- Lid over a steering servo on the underside of a drone's right wing and right tailplane: two an aircraft, 1,000 a year. The servo should come out with it.
- Datum: the servo's output axis, which runs spanwise, and the plane its arm swings in.
- Frame in the foam: 56 x 52, its face 6.5 below the axis, from 37 inboard to 19 outboard and from 18 ahead to 34 behind. Four 2.2 mm tapping screws, 44.6 x 40.6 apart.
- Servo: case 29 x 13, its front end 6.5 ahead of the axis; ears with holes 35 apart, centred on the case, for 2.2 mm tapping screws, their inboard faces 13 inboard of the arm.
- The arm is 11 long and hangs down, swinging 28 degrees each way. Its ball link reaches 14.2 below the axis and 7.2 outboard, and its rod runs aft, 4.5 outboard of the arm's plane.
- Stall: 0.34 N m, 31 N in the rod.
- Airflow and rain outside.

If the servo rides on the lid, four screws free both from the frame. So two posts rise from a 1.5 mm plate, and the servo's ears screw against them. The rod's 31 N reaches them 6.5 mm above the plate, and its line, 17.5 mm outboard of the ears' faces, pushes them sideways as hard again: together about 10 MPa at a post's foot of 4.5 x 5.6 mm. Glass-filled nylon takes that easily.

Arm and rod hang below the plate, so a fairing 17 mm wide covers them, rounded in front and open aft for the rod. Its floor leaves 1.3 mm under the ball link. The floor rises 2 mm toward the open end, so without a drain, rain that gets in would stand 0.7 mm up the ball link and could freeze there. An 8 mm hole lets it out through the lowest part of the floor, in the middle of its width and 2 mm behind the servo's axis. The tool forms it along its draw. In a 3 mm hole, surface tension would hold the water back.

Injection moulding forms plate, posts and fairing together, with 0.6 degrees of draft. The ear screws' holes lie across the draw. I drill them in a jig, which avoids slides in the tool.

The part in CadQuery (millimetres):

```python
"""Right servo cover, built as the left one (x outboard, y aft, z up) and mirrored at the end.

The servo's output axis lies at y = -64, z = -3, and its arm swings in the plane x = 0.
"""

import cadquery as cq

FAR = 130  # length of the block that drafts the fairing's sides; it overruns both ends
DRAFT = 0.6  # of deep walls in injection mouldings
SERVO_Y = -64
SERVO_Z = -3
SERVO_L = 29
SERVO_W = 13
SERVO_AXIS = 6.5
EARS_PITCH = 35
SERVO_X = -13
COVER_X = (-37, 19)
COVER_Y = (-82, -30)
COVER_T = 1.5
POST_T = 4.5
PILOT_D = 1.7
BOSS_INSET = 5.7
COVER_HOLE = 2.4
COVER_Z = SERVO_Z - SERVO_W / 2
FAIRING_X, FAIRING_Z = (-7, 10), -20
FAIRING_DRAIN_D, FAIRING_DRAIN_Y = 8, SERVO_Y + 2  # in the middle of the floor's lowest part


def about(middle, size):
    return middle - size / 2, middle + size / 2


EAR_Y = about(SERVO_Y - SERVO_AXIS + SERVO_L / 2, EARS_PITCH)
COVER_SCREWS = [(x, y) for x in (COVER_X[0] + BOSS_INSET, COVER_X[1] - BOSS_INSET) for y in (COVER_Y[0] + BOSS_INSET, COVER_Y[1] - BOSS_INSET)]


def fairing(wall):
    x = FAIRING_X[0] + wall, FAIRING_X[1] - wall
    nose = (COVER_Y[0] + 1 + 1.5 * wall, COVER_Z)
    deepest = (SERVO_Y - 4, FAIRING_Z + wall)
    end = (COVER_Y[1], FAIRING_Z + 2 + wall)
    blister = (
        cq.Workplane("YZ", origin=(x[0], 0, 0))
        .moveTo(SERVO_Y + 8, deepest[1])
        .lineTo(*deepest)
        .tangentArcPoint(nose, relative=False)
        .lineTo(COVER_Y[1], COVER_Z)
        .lineTo(*end)
        .close()
        .extrude(x[1] - x[0])
    )
    sides = (
        cq.Workplane(cq.Plane(origin=(sum(x) / 2, SERVO_Y, COVER_Z), xDir=(1, 0, 0), normal=(0, 0, -1)))
        .rect(x[1] - x[0], FAR)
        .extrude(-FAIRING_Z, taper=DRAFT)
    )
    return blister.intersect(sides)


def make_left_servo_cover():
    """A screwed lid that carries the servo on two posts, with a fairing over the arm and pushrod."""
    cover = (
        cq.Workplane("XY", origin=(sum(COVER_X) / 2, sum(COVER_Y) / 2, COVER_Z))
        .rect(COVER_X[1] - COVER_X[0], COVER_Y[1] - COVER_Y[0])
        .extrude(-COVER_T)
        .edges("|Z")
        .fillet(3)
        .union(fairing(0))
        .cut(fairing(COVER_T))
    )
    for y in EAR_Y:
        post = (
            cq.Workplane("XY", origin=(SERVO_X - POST_T / 2, y, COVER_Z))
            .rect(POST_T, EARS_PITCH - SERVO_L - 0.4)
            .extrude(SERVO_Z + 3.5 - COVER_Z, taper=DRAFT)
        )
        cover = cover.union(post)

    screws = (
        cq.Workplane("XY", origin=(0, 0, COVER_Z))
        .pushPoints(COVER_SCREWS)
        .circle(COVER_HOLE / 2)
        .extrude(-COVER_T)
    )
    drain = (
        cq.Workplane("XY", origin=(sum(FAIRING_X) / 2, FAIRING_DRAIN_Y, FAIRING_Z - 1))
        .circle(FAIRING_DRAIN_D / 2)
        .extrude(COVER_T + 2)
    )
    pilots = (
        cq.Workplane("YZ", origin=(SERVO_X, 0, SERVO_Z))
        .pushPoints([(y, 0) for y in EAR_Y])
        .circle(PILOT_D / 2)
        .extrude(-(POST_T + 1))
    )
    return cover.cut(screws).cut(drain).cut(pilots)


result = make_left_servo_cover().mirror("YZ")
```
